Each main leg of a wheeled welding table ends in a 50 x 50 x 4 mm square tube. A castor on an M30 x 2 stem screws into its lower end, on the tube's axis. Design the piece that gives the tube this thread.

The bore is 42 mm square with 4 mm corners. A weld bead runs along one inside wall; allow 1 mm for it.

Take the tube's lower end as datum. Screwed out as far as it goes, the stem reaches 22 mm up into the tube, and its last 1.5 mm is chamfered. A lock nut, 46 mm across flats, tightens against your part from below, no more than 6 mm under the datum.

The wheel carries 3.54 kN and trails by 46 mm, in any direction, so the thread also sees 163 Nm of bending. The floor is dusty concrete. We build 1,200 legs a year.

Bending decides how long the thread must be. Spread over a 25 mm length, 163,000 Nmm / (30 x 25² / 6) gives a pressure of 52 MPa, without counting the lock nut. At 15 mm it would be 145 MPa, over the 141 allowed in S235.

The plug is a 41 mm square block, 25 mm thick, with 4 mm corners. It goes 20 mm into the tube, where the stem still has full thread when screwed right out. The other 5 mm stands proud, so a 4 mm fillet weld can lie on the tube's end and stay 1 mm clear of the lock nut.

The block lies against the wall opposite the bead, which leaves the bead its 1 mm. Its thread is therefore 0.5 mm off the block's own centre, to sit on the tube's axis.

The block is laser-cut from plate. Only 5 mm of steel surrounds the thread at the thinnest side, so it is drilled and tapped after welding. The leg is then powder coated, with the thread plugged, as powder in it would keep the stem out.

The model, in OpenSCAD:

```openscad
// Castor plug. z = 0 is its lower face, 5 mm under the tube's lower end; +z is up into the tube.
// The z axis is the tube's axis, and the weld bead is on the -x side.

$fn = 96;

M30 = 30;
INNER_TUBE = 50;
TUBE_RADIUS = 8;
WALL = 4;
CASTOR_PLUG_THICK = 25;
WELD_PLAY = 1;
tube = INNER_TUBE;
thread = M30;
thickness = CASTOR_PLUG_THICK;

side = tube - 2 * WALL - WELD_PLAY;
eps = 0.01;

module rounded_square(size, r) {
    offset(r = r)
        square(size - 2 * r, center = true);
}

difference() {
    translate([WELD_PLAY / 2, 0, 0])
        linear_extrude(height = thickness)
            rounded_square(side, TUBE_RADIUS - WALL);
    translate([0, 0, -eps])
        cylinder(h = thickness + 2 * eps, d = thread);
}
```
